This is the floor of a spraying drone's centre frame, 300 a year. From the centre, with y toward the nose, it carries six arms 60° apart, the first along x. Each arm has two clamps, held by M3 screws at radii of 92 and 138 mm, 19 mm either side of the arm's line. Legs bolt on at x = ±107, y = ±78 with M4 screws 17 mm either side in y. M3 posts stand at (±15, ±24) for a circuit board and at (±28, ±126) for a shell. Leads pass at radius 92 mm at 150°, 210°, 270° and 330°, in grommets for 35 mm holes. Each inner clamp presses down with up to 1.1 kN, and each leg pushes sideways with 0.5 kN. The shell around it leaves 156 mm from the centre, but only 148 mm straight ahead at the nose.

Every interface is a hole in one plane, so a flat sheet does the job. It is laser-cut from 2 mm 6061-T6 and anodised against spray. A leg's 0.5 kN on two M4 screws gives 500/(2 x 4 x 2) = 31 MPa in bearing, so 2 mm is enough there.

The outline has twelve sides, with a flat, 147 mm out, across each arm. Its slanting sides would leave only 3 mm of metal beside the outermost leg screws, so a 9 mm radius ear surrounds each of those four holes. Between each arm's two clamps the sheet does little, and a 26 x 34 mm window takes weight out. The 35 mm lead hole is repeated at 30° and 90°, which saves another 5 g each. All window corners are rounded, so that cracks have no sharp corner to start from there. A plain ear would meet its slanting side in two sharp inside corners, only 9 mm from the centre of a loaded leg screw, so these eight corners have a 3 mm radius.

The part in CadQuery (millimetres):

```python
"""Lower plate."""

import math
import cadquery as cq

SIDES = (1, -1)
ARM_Z = 425
ARM_ANGLES = range(0, 360, 60)
M3_CLEAR = 3.4
M4_CLEAR = 4.5
PLATE_T, PLATE_GAP = 2, 42
PLATE_OUT = PLATE_GAP / 2 + PLATE_T
PLATE_R = 147
PLATE_LOBE = 36
PLATE_EAR, EAR_BLEND = 9, 3
WINDOW_R = 92
WINDOW_D = 35
CLAMP_RS = (92, 138)
CLAMP_SCREW_Y = 19
BELLY_POSTS = [(sx * 28, sy * 126) for sx in SIDES for sy in SIDES]
LEG_SPLAY = 22
LEG_Y = 78
SKID_X = 263
SKID_Z = 16
SOCKET_SCREW_Y = 17
LEG_TOP = (ARM_Z - PLATE_OUT - SKID_Z) / math.cos(math.radians(LEG_SPLAY))
LEG_TOP_X = SKID_X - LEG_TOP * math.sin(math.radians(LEG_SPLAY))
BOARD_POSTS = [(sx * 15, sy * 24) for sx in SIDES for sy in SIDES]


def turned(x, y, angle):
    a = math.radians(angle)
    return (x * math.cos(a) - y * math.sin(a), x * math.sin(a) + y * math.cos(a))


ROOT_SCREWS = [turned(r, side * CLAMP_SCREW_Y, a) for a in ARM_ANGLES for r in CLAMP_RS for side in SIDES]
LEG_TOPS = [(side * LEG_TOP_X, y) for side in SIDES for y in (-LEG_Y, LEG_Y)]
SOCKET_SCREWS = [(x, y + side * SOCKET_SCREW_Y) for x, y in LEG_TOPS for side in SIDES]
EARS = [(x, y) for x, y in SOCKET_SCREWS if abs(y) > LEG_Y]


def plate_outline():
    corners = [turned(PLATE_R, y, a) for a in ARM_ANGLES for y in (-PLATE_LOBE, PLATE_LOBE)]
    return cq.Workplane("XY").polyline(corners).close().extrude(PLATE_T).edges("|Z").fillet(12)


def on_ear(edge):
    c = edge.Center()
    return any(abs(math.dist((c.x, c.y), ear) - PLATE_EAR) < 0.01 for ear in EARS)


ears = cq.Workplane("XY").pushPoints(EARS).circle(PLATE_EAR).extrude(PLATE_T)
clamp_windows = (
    cq.Workplane("XY")
    .polarArray(sum(CLAMP_RS) / 2, 0, 360, 6)
    .rect(26, 34)
    .extrude(PLATE_T)
    .edges("|Z")
    .fillet(6)
)

# The inside corners where the ears meet the slanting sides
plate = plate_outline().union(ears).edges("|Z").filter(on_ear).fillet(EAR_BLEND)

plate = (
    plate.polarArray(WINDOW_R, 30, 360, 6)
    .circle(WINDOW_D / 2)
    .cutThruAll()
    .pushPoints(ROOT_SCREWS + BOARD_POSTS + BELLY_POSTS)
    .circle(M3_CLEAR / 2)
    .cutThruAll()
    .pushPoints(SOCKET_SCREWS)
    .circle(M4_CLEAR / 2)
    .cutThruAll()
    .cut(clamp_windows)
)

result = plate
```
